Design the front section of a tracked carrier's left side frame, which holds a road wheel and lets the idler slide to tension the track. From the road wheel's axis and the outer face: the wheel's 30 x 55 x 13 mm bearing is shut in from inside by a 68 x 3 mm ring with three M3 threads on 62 mm. The idler's block has a 50 mm round spigot, from 2 to 18 mm deep. It travels from 84 to 104 mm ahead, at height 132, and goes in from the front. Its two 42 mm bearings must not come out outward, while the idler's 36 mm boss passes through. Two M4 screws clamp the block from inside, 94 mm ahead, at heights 102 and 162. The middle section joins 120 mm behind on 10 mm square bars, 30 mm deep and tapped M4 at 12 mm, at heights 0 and 132. A cross arm lands 18 mm deep, 35 mm ahead, with a 20 x 10 x 5 mm tenon at height 132 and M4 screws there (16 mm ahead) and at height 55. The track runs round the whole section, and its knuckles pass 48 mm from the axes of wheel and idler. Loads are 90 N at the wheel and, from the idler, 55 N downward and 130 N rearward, both 14 mm outside the outer face; a jack screw 26 mm deep takes the 130 N to the arm's tenon. Two a year.

The idler has to slide and still be replaceable from the front, so the upper end is an open fork instead of a ring. I print the section in PETG on its outer face, with all bars along the layers.

The fork's slot is 50.4 mm wide for the 50 mm spigot and flares at its mouth. Each prong is 9.8 mm high and 18 mm deep. With the block fully forward, 55 N x 20 mm / 288 mm³ gives about 4 MPa at the root. The track's pull and the jack screw lie 40 mm apart in depth and also bend both prongs sideways: 130 N x 40 mm / (2 x 529 mm³) adds about 5 MPa. The sum of about 9 MPa is still far below the 40 MPa or so that PETG bears along its layers. A 1.6 mm ledge on the outer face narrows the slot to 39.4 mm. It overlaps the 42 mm bearings by 1.3 mm a side and clears the 36 mm boss by 1.7 mm, so no separate retainer is needed.

The clamp screws get heat-set inserts in the prongs. The rest is a triangulated frame of 20 x 18 mm bars, with a ribbed bearing seat used as printed and 10.4 mm sockets for the joining bars.

The part in FreeCAD (millimetres):

```python
"""Left front truss. Its upper ring is a fork, in which the tension block slides; a ledge on the outer face shuts the idler's bearings in.
x runs forward from 220 mm behind the road wheel's axis, y up from that axis, and z inward from the outer face."""

import math
import FreeCAD as App
import Part
from FreeCAD import Vector

ROAD_X = 220
END_X = 304
END_RISE = 132
TAKE_UP = 20
TRUSS_T = 18
BAR = 20
RING_D = 70
SPLIT_X = 100
BRACE_X = 134
STOCK, STOCK_PLAY, SPLICE_L, SPLICE_HOLE = 10, 0.4, 60, 12  # square bar inside the rails
BIG_BEARING = (30, 55, 13, 38, 36)  # 6006-2RS: bore, outside, width, inner ring, the shoulder that this bears on
KEEPER_T = 3
KEEPER_CIRCLE = 62
KEEPER_RECESS = 70.6
BIG_THROAT = 49
SLIM_THROAT = 39.4
PRESS, LEAD_IN, SLIP = 0.08, 0.5, 0.2  # fits of printed pieces
RIBS, RIB_ANGLE, RIB_H = 18, 5, 0.25  # crush ribs in the printed bearing seats
BRIDGE = 0.4  # the steps by which a printed ceiling closes in on a hole
ARM_X = 255
ARM_W = 20
FOOT_RISE = END_RISE * (ARM_X - ROAD_X) / (END_X - ROAD_X)
TAB_HOLE = 19
TENON_H = 10
TENON_L = 5
SPIGOT_D, PRONG_L, CLAMP_Z, LEDGE_T, MOUTH = 50, 32, 30, 1.6, 1
CLAMP_X = END_X + TAKE_UP / 2
CLEAR = {3: 3.4, 4: 4.5, 5: 5.5}
INSERT_L = {4: 8, 5: 10}
Z = Vector(0, 0, 1)
LEFT, RIGHT = 1, -1


def block(length, width, height, at):
    """A box that stands centred on a point."""
    return Part.makeBox(length, width, height, at - Vector(length / 2, width / 2, 0))


def bore(d, deep, at):
    """A cylinder down from a point."""
    return Part.makeCylinder(d / 2, deep, at - Z * deep)


def cut_all(part, tools):
    for tool in tools:
        part = part.cut(tool)
    return part


def bar(a, b):
    """A truss bar from node a to node b."""
    beam = Part.makeBox(math.dist(a, b), BAR, TRUSS_T, Vector(0, -BAR / 2, 0))
    beam.rotate(Vector(0, 0, 0), Z, math.degrees(math.atan2(b[1] - a[1], b[0] - a[0])))
    beam.translate(Vector(a[0], a[1], 0))
    return beam


def seat(d, deep, at):
    """A bore with a lead-in, down from a point."""
    return [
        bore(d, deep, at),
        Part.makeCone(d / 2 - LEAD_IN, d / 2 + LEAD_IN, 2 * LEAD_IN, at - Z * (2 * LEAD_IN)),
    ]


def ribbed_seat(d, deep, at):
    """A bearing's seat as printed, down from a point: only ribs grip the ring, and they give by what the bore comes out small."""
    gap = Part.makeCylinder((d - PRESS) / 2 + RIB_H, deep, at - Z * deep, Z, 360 / RIBS - RIB_ANGLE)
    return seat(d - PRESS, deep, at) + [gap.rotated(at, Z, i * 360 / RIBS) for i in range(RIBS)]


def insert_hole(m, deep, at):
    """The hole of a heat-set insert, with room for the screw's tip, down from a point."""
    return [bore(m + 1, INSERT_L[m], at), bore(m + 0.4, deep, at)]


def bridge_steps(d, span, at):
    """A slot along y and a square beyond it, up from a point: straight bridges then carry a hole in a ceiling."""
    return [block(d, span, BRIDGE, at), block(d, d, 2 * BRIDGE, at)]


def handed(part, side):
    """Mirrors the part for the right side."""
    if side == RIGHT:
        return part.mirror(Vector(0, 0, 0), Vector(1, 0, 0))
    return part


def keeper_screws(at):
    angles = [math.radians(90 + i * 120) for i in range(3)]
    return [at + Vector(math.cos(a), math.sin(a), 0) * (KEEPER_CIRCLE / 2) for a in angles]


def bearing_seats(*centres):
    """Each bearing lies between a shoulder and its keeper."""
    tools = []
    for x, y in centres:
        at = Vector(x, y, TRUSS_T - KEEPER_T)
        tools.append(Part.makeCylinder(KEEPER_RECESS / 2, KEEPER_T, at))
        tools += ribbed_seat(*BIG_BEARING[1:3], at)
        tools.append(bore(BIG_THROAT, TRUSS_T, at))
        tools += [bore(CLEAR[3], TRUSS_T, p) for p in keeper_screws(at)]
    return tools


def square(size, x, y, z):
    """A square wire across the x axis, centred on a point."""
    h = size / 2
    corners = [(-h, -h), (h, -h), (h, h), (-h, h), (-h, -h)]
    return Part.makePolygon([Vector(x, y + dy, z + dz) for dy, dz in corners])


def splice_sockets(x, way):
    """Sockets in both rail ends at x, running that way, each with its screw hole."""
    mouth = STOCK + STOCK_PLAY
    deep = SPLICE_L / 2 + LEAD_IN
    tools = []
    for y in (0, END_RISE):
        tools.append(block(deep, mouth, mouth, Vector(x + way * deep / 2, y, (TRUSS_T - mouth) / 2)))
        lead = [
            square(mouth + 2 * LEAD_IN, x, y, TRUSS_T / 2),
            square(mouth, x + way * LEAD_IN, y, TRUSS_T / 2),
        ]
        tools.append(Part.makeLoft(lead, True, True))
        tools.append(bore(CLEAR[4], TRUSS_T, Vector(x + way * SPLICE_HOLE, y, TRUSS_T)))
        tools += bridge_steps(CLEAR[4] + SLIP, mouth, Vector(x + way * SPLICE_HOLE, y, (TRUSS_T + mouth) / 2))
    return tools


def arm_seat(x, *ways):
    """Mortise and inserts for the cross arm at x, whose tab points one of those ways."""
    deep = TENON_L + SLIP
    tools = [block(ARM_W + 2 * SLIP, TENON_H + 2 * SLIP, deep, Vector(x, END_RISE, TRUSS_T - deep))]
    for px, py in [(x + way * TAB_HOLE, END_RISE) for way in ways] + [(x, FOOT_RISE)]:
        tools += insert_hole(4, 12, Vector(px, py, TRUSS_T))
    return tools


def end_truss(way):
    """What the rear (-1) and the front (1) section have in common."""
    road, end = (way * ROAD_X, 0), (way * END_X, END_RISE)
    truss = bar((way * SPLIT_X, 0), road).multiFuse([
        bar((way * SPLIT_X, END_RISE), end),
        bar(road, end),
        bar(road, (way * BRACE_X, END_RISE)),
        Part.makeCylinder(RING_D / 2, TRUSS_T, Vector(*road, 0)),
        Part.makeCylinder(RING_D / 2, TRUSS_T, Vector(*end, 0)),
    ]).removeSplitter()
    tools = bearing_seats(road) + splice_sockets(way * SPLIT_X, way) + arm_seat(way * ARM_X, -way)
    return cut_all(truss, tools).removeSplitter()


def fork_slot(wide, depth):
    """The fork's slot with its flared mouth, up from that depth and out past the ring."""
    r = wide / 2
    neck, tip, out = END_X + PRONG_L - MOUTH, END_X + PRONG_L + MOUTH, END_X + RING_D
    low, high = Vector(END_X, END_RISE - r, depth), Vector(END_X, END_RISE + r, depth)
    arc = Part.Arc(high, Vector(END_X - r, END_RISE, depth), low).toShape()
    sides = Part.makePolygon([
        low,
        Vector(neck, END_RISE - r, depth),
        Vector(tip, END_RISE - r - 2 * MOUTH, depth),
        Vector(out, END_RISE - r - 2 * MOUTH, depth),
        Vector(out, END_RISE + r + 2 * MOUTH, depth),
        Vector(tip, END_RISE + r + 2 * MOUTH, depth),
        Vector(neck, END_RISE + r, depth),
        high,
    ])
    return Part.Face(Part.Wire([arc] + sides.Edges)).extrude(Z * TRUSS_T)


side = LEFT

section = end_truss(1)
prongs = Part.makeBox(PRONG_L, RING_D, TRUSS_T, Vector(END_X, END_RISE - RING_D / 2, 0))
corners = [e for e in prongs.Edges if e.BoundBox.ZLength > 1 and e.BoundBox.XMin > END_X + 1]
prongs = prongs.makeFillet(3, corners)
truss = section.fuse(prongs).removeSplitter()
for depth, wide in ((0, SLIM_THROAT), (LEDGE_T, SPIGOT_D + 2 * SLIP)):
    truss = truss.cut(fork_slot(wide, depth))
for s in (1, -1):
    truss = cut_all(truss, insert_hole(4, 13, Vector(CLAMP_X, END_RISE + s * CLAMP_Z, TRUSS_T)))
truss = handed(truss.removeSplitter(), side)

result = truss
Part.show(result)
```
